The middle of a servo motor's body: it holds the stator and leads about 40 W from it to the front flange, with the power connector on top. Millimetres, depths from its front face: stator, 50.08 across, from 11.8 to 53.8, clocked by a 1.5 pin at 14.5 in one side, in a through hole that the rating label covers; front and rear neighbours 62.5 apart, on O-ringed spigots 49.97 x 3.85 and 48.97 x 3.5; four M3 tie screws at (14.5, 23.9) and quarter turns; a 2 mm dowel standing 3 out of each neighbour at (14.5, -23.9). The connector's flange lies 34.3 above the axis, centred at 48.5, with M2.5 screws on a 20.62 square, and earths through this part, over bare joint faces, to the rear neighbour, which holds the earth lead. Its insulating cup, 19.3 across, goes down to 26, with a 4.9 x 8.9 spout at 56.3. M5 mounting screws at 45 degrees on a 66.68 circle are tightened from behind. Torque 1.7 N m, IP65, 3,000 a year.

The section hardly changes along the length, so I extrude it in 6063-T6 with a rib on top, and mill the rib down to a 27 mm long pad for the connector. A casting would need draft, and so more metal to bore out.

The front bore is 50 mm, which grips the stator by 0.08 mm and carries its heat. It steps to 49 mm at 53.8, and that shoulder stops the stack. Both bores are cut in one chucking, so the two neighbours line up. The wall is 2.5 mm at the middle of each side. The corners are cut back 9.5 mm, which clears an M5 cap head.

Four bare feet, 0.8 mm high, carry the connector: they earth its shell and stop its gasket at a set squeeze. Both end faces stay bare too: the rear one earths this part and the shell, the front one the front flange. The feet's M2.5 holes are blind, to keep water out. The cup's pocket leaves just 1 mm over the stator. The dowel holes are 2.2 mm, since the spigots do the centring. Shallow grooves run along the faces.

The model, in build123d:

```python
"""Stator housing.

The origin is on the axis at its front face, with z toward the motor's shaft end, y up, and x to the right as seen from that end.
The depths among the constants run back from the motor's mounting face, which is 7 in front of this part.
"""

import math
from build123d import *

FLANGE_T = 7
BODY = 55
SEAM = 69.5
RELIEF, RELIEF_R, EDGE_R = 9.5, 5, 0.8
GROOVES, GROOVE_W = (10.9, 14.1), 0.8  # the outer pair runs along the foot of the pad
GROOVE_BALL, GROOVE_SHORT = 1, 2.3  # on top, the inner pair is milled where the rib was, and stops short of the pad
GASKET_FITTED = 0.8
HOUSING_LENGTH = SEAM - FLANGE_T
LEAD_IN = 0.4
TIE_AT = (14.5, 23.9)
TIE_HOLE = 3.4
DOWEL_SLIP = 2.2
DOWEL_DEEP = 3.8
DOWEL_AT = (TIE_AT[0], -TIE_AT[1])
PAD_SCREW, PAD_THREAD, PAD_DRILL = 2.5, 6, 7  # blind; the screws go in 4.5
TAP_DRILL = {2: 1.6, 2.5: 2.05, 3: 2.5}
STATOR_BORE = 50
REAR_BORE = 49
FRONT_BEARING, FRONT_BEARING_AT = (10, 26, 8), 3  # 6000
KEEPER_T = 2
KEEPER_AT = FRONT_BEARING_AT + FRONT_BEARING[2]
SHEETS = 120
SHEET_T = 0.35
STATOR_PIN_D = 1.5
STATOR_PIN_AT = 21.5
LINER_T = 0.25
LINER_OUT = 2.25
COIL_BUILD = 2.3
WINDING_SHIELD_T, END_TURN_AIR = 0.5, 0.5  # in front of the end turns; behind them are 2 of air to the spigot
STACK = SHEETS * SHEET_T
SADDLE_H = LINER_OUT + LINER_T
STACK_AT = KEEPER_AT + KEEPER_T + WINDING_SHIELD_T + END_TURN_AIR + COIL_BUILD + SADDLE_H
STACK_END = STACK_AT + STACK
PAD_SCREWS = 20.62
POWER_AT = 55.5
PAD_LONG, PAD_H, PAD_R, PAD_EDGE = 27, 6, 1.6, 0.3  # the power leads turn between the receptacle's back and the pocket's floor
POCKET_D = 19.5
PAD_FOOT_D = 5
POCKET_FLOOR = 26
SPOUT_HOLE = 5.2
SPOUT_STRAIGHT = 4
PAD_W = 2 * GROOVES[1] - GROOVE_W
GROOVE_END = POWER_AT - PAD_LONG / 2 - GROOVE_SHORT
SPOUT_AT = STACK_END + 2.5


def polar(r, angle):
    return (r * math.cos(math.radians(angle)), r * math.sin(math.radians(angle)))


def circle_of(r, count, start=0):
    return [polar(r, start + 360 * k / count) for k in range(count)]


TIE_PLACES = circle_of(math.hypot(*TIE_AT), 4, math.degrees(math.atan2(TIE_AT[1], TIE_AT[0])))
PAD_PLACES = [(x * PAD_SCREWS / 2, y * PAD_SCREWS / 2) for x, y in ((1, 1), (-1, 1), (-1, -1), (1, -1))]


def body_section(inset=0, top=BODY / 2):
    """The square with four relieved corners that runs the length of the body."""
    half = BODY / 2 - inset
    with BuildSketch() as section:
        with Locations((0, (top - half) / 2)):
            Rectangle(2 * half, top + half)
        with GridLocations(BODY, BODY, 2, 2):
            RectangleRounded(2 * (RELIEF + inset), 2 * (RELIEF + inset), RELIEF_R + inset, mode=Mode.SUBTRACT)
        fillet([v for v in section.vertices() if max(abs(v.X), abs(v.Y)) > half - 0.01], EDGE_R - inset)
    return section.sketch


def turned(points):
    """The half section through (radius, z) points, ready to revolve about z."""
    with BuildSketch(Plane.XZ) as half:
        with BuildLine():
            Polyline(*points, close=True)
        make_face()
    return half.sketch


def blind_hole(d, depth, thread=0, thread_depth=0):
    """A drilled hole with its 140 degree point, from z = 0 down; a thread is plain, at its major diameter."""
    mouth = [(thread / 2, 0), (thread / 2, -thread_depth), (d / 2, -thread_depth)] if thread else [(d / 2, 0)]
    with BuildPart() as hole:
        revolve(turned([(0, 0), *mouth, (d / 2, -depth), (0, -depth - d / 2 * math.tan(math.radians(20)))]), Axis.Z)
    return hole.part


def top_face(z):
    """Upright on the top face, at z along the axis."""
    return Pos(0, BODY / 2, z) * Rot(-90, 0, 0)


def pad_places(z):
    """On the pad's feet, where the screws of the receptacle at z go in."""
    return [top_face(z) * Pos(x, y, PAD_H + GASKET_FITTED) for x, y in PAD_PLACES]


def connector_pad(draft=0):
    """It is one with its housing. The receptacle is screwed down on its four bare feet, which set the gasket's squeeze and earth the shell."""
    with BuildPart() as pad:
        with BuildSketch():
            RectangleRounded(PAD_W, PAD_LONG, PAD_R)
        extrude(amount=PAD_H, taper=draft)
        chamfer(pad.edges().group_by(Axis.Z)[-1], PAD_EDGE)
        with BuildSketch(Plane.XY.offset(PAD_H)), Locations(*PAD_PLACES):
            Circle(PAD_FOOT_D / 2)
        extrude(amount=GASKET_FITTED, taper=2 * draft)
    return pad.part


def housing_section():
    """The outside of the extrusion, with four grooves in each face; on top, the pad's rib stands over the inner two."""
    with BuildSketch() as section:
        add(body_section())
        with PolarLocations(BODY / 2, 4), Locations(*[(0, side * at) for at in GROOVES for side in (1, -1)]):
            Circle(GROOVE_W / 2, mode=Mode.SUBTRACT)
        with Locations((0, BODY / 2)):
            Rectangle(PAD_W, GROOVE_W, align=(Align.CENTER, Align.MAX))
    return section.sketch


def milled_groove():
    """The sweep of a ball mill from the stator housing's front face toward the pad."""
    end = FLANGE_T - GROOVE_END
    with BuildPart() as groove:
        with BuildSketch(Plane.YZ), Locations((0, end / 2)):
            SlotCenterToCenter(-end, GROOVE_BALL, rotation=90)
            split(bisect_by=Plane.YZ)
        revolve(axis=Axis.Z)
    return groove.part


front, rear, shoulder = STATOR_BORE / 2, REAR_BORE / 2, FLANGE_T - STACK_END
with BuildPart() as housing:
    extrude(housing_section(), amount=-HOUSING_LENGTH)
    revolve(turned([
        (0, 0), (front + LEAD_IN, 0), (front, -LEAD_IN), (front, shoulder), (rear, shoulder),
        (rear, LEAD_IN - HOUSING_LENGTH), (rear + LEAD_IN, -HOUSING_LENGTH), (0, -HOUSING_LENGTH)]), Axis.Z, mode=Mode.SUBTRACT)
    with Locations(*TIE_PLACES):
        Hole(TIE_HOLE / 2)
    with Locations(Pos(*DOWEL_AT, 0), Pos(*DOWEL_AT, -HOUSING_LENGTH) * Rot(180, 0, 0)):
        add(blind_hole(DOWEL_SLIP, DOWEL_DEEP), mode=Mode.SUBTRACT)
    with Locations(top_face(FLANGE_T - POWER_AT)):
        add(connector_pad())
    with Locations(*[(side * GROOVES[0], (BODY + GROOVE_BALL - GROOVE_W) / 2) for side in (1, -1)]):
        add(milled_groove(), mode=Mode.SUBTRACT)
    with BuildSketch(Plane.XZ.offset(-POCKET_FLOOR)), Locations((0, FLANGE_T - POWER_AT)):
        Circle(POCKET_D / 2)
    extrude(amount=-BODY, mode=Mode.SUBTRACT)
    with BuildSketch(Plane.XZ), Locations((0, FLANGE_T - SPOUT_AT)):
        SlotCenterToCenter(SPOUT_STRAIGHT, SPOUT_HOLE)
    extrude(amount=-BODY, mode=Mode.SUBTRACT)
    with Locations(*pad_places(FLANGE_T - POWER_AT)):
        add(blind_hole(TAP_DRILL[PAD_SCREW], PAD_DRILL, PAD_SCREW, PAD_THREAD), mode=Mode.SUBTRACT)
    with BuildSketch(Plane.YZ), Locations((0, FLANGE_T - STATOR_PIN_AT)):
        Circle(STATOR_PIN_D / 2)  # under the label
    extrude(amount=BODY, mode=Mode.SUBTRACT)

result = housing.part
```
